Two cutters per press tool, 24 a year, each remove the 12 mm of strip between neighbouring blanks on one side of the strip, from 9.5 mm off the centre line to past the blank's edge at 72 mm. The strip is mild steel, 1.2 mm thick, 350 MPa in shear. The cutter stands in a 22 mm plate against a 20 mm hard plate. From the hard plate's face, the strip's near side is at 72 mm with the press shut; other punches end at 74.2 and 74.7 mm, and this one should break through before them. It must come out forwards for sharpening with both plates left in place, resist a stripping pull of a tenth of its cutting force, and not carry its slug back up.

I let the cut run 6.5 mm past the blank's edge, which makes the section 12 × 69 mm with 1 mm corners. At most it cuts 162 mm of edge: 162 × 1.2 × 350 = 68 kN, or 88 MPa where the two screw holes weaken the section.

One section from end to end lets the hardened D2 block be wire-cut in a single pass, and lets the punch slide out forwards. So there is no head. Two M6 threads in the back, 40 mm apart and 18 mm deep, take screws from behind; each carries 3.4 kN of the stripping pull. The threads are made before hardening.

At 75.2 mm long it enters the die by 2 mm and leads the next punches by 0.5 mm, so the cuts do not all peak together. An M5 hole 23 mm deep in the middle of the cutting face takes a bought spring plunger, which pushes the slug off.

CAD program (OpenSCAD, mm):

```openscad
// Slitting punch.

$fn = 96;
eps = 0.01;

SHOE_T = 50;
RISER_T = 20;
BACKING_T = 20;
HOLDER_T = 22;
GAP = 32;
STRIPPER_T = 28;
BACKING_Z = SHOE_T + RISER_T;
HOLDER_Z = BACKING_Z + BACKING_T;
STRIPPER_Z = HOLDER_Z + HOLDER_T + GAP;
FACE_Z = STRIPPER_Z + STRIPPER_T;
TRAVEL = 10;
SHUT_Z = FACE_Z - TRAVEL;
STRIP_T = 1.2;
DIE_ENTRY = 1;
PUNCH_L = SHUT_Z + STRIP_T + DIE_ENTRY - HOLDER_Z;
STAGGER = 0.5;  // the slitting punches break through first, then the side punches, then the rest
SLIT_L = PUNCH_L + 2 * STAGGER;
SLIT_PUNCH = [12, 69];
SLIT_PUNCH_R = 1;
SLIT_SCREWS = [[0, -20], [0, 20]];
SLIT_EJECTOR = [0, 0];
PUNCH_TAP_D = 6;
PUNCH_TAP_DEPTH = 18;
EJECTOR_D = 5;
EJECTOR_TAP_DEPTH = 23;

// Cylinders of diameter d at the places, from z up.
module holes(places, d, z, depth) {
    for (p = places)
        translate([p[0], p[1], z])
            cylinder(d = d, h = depth);
}

module prism(size, radius, height) {
    linear_extrude(height)
        offset(r = radius)
            square([size[0] - 2 * radius, size[1] - 2 * radius], center = true);
}

difference() {
    prism(SLIT_PUNCH, SLIT_PUNCH_R, SLIT_L);
    holes(SLIT_SCREWS, PUNCH_TAP_D, -eps, PUNCH_TAP_DEPTH + eps);
    holes([SLIT_EJECTOR], EJECTOR_D, SLIT_L - EJECTOR_TAP_DEPTH, EJECTOR_TAP_DEPTH + eps);
}
```
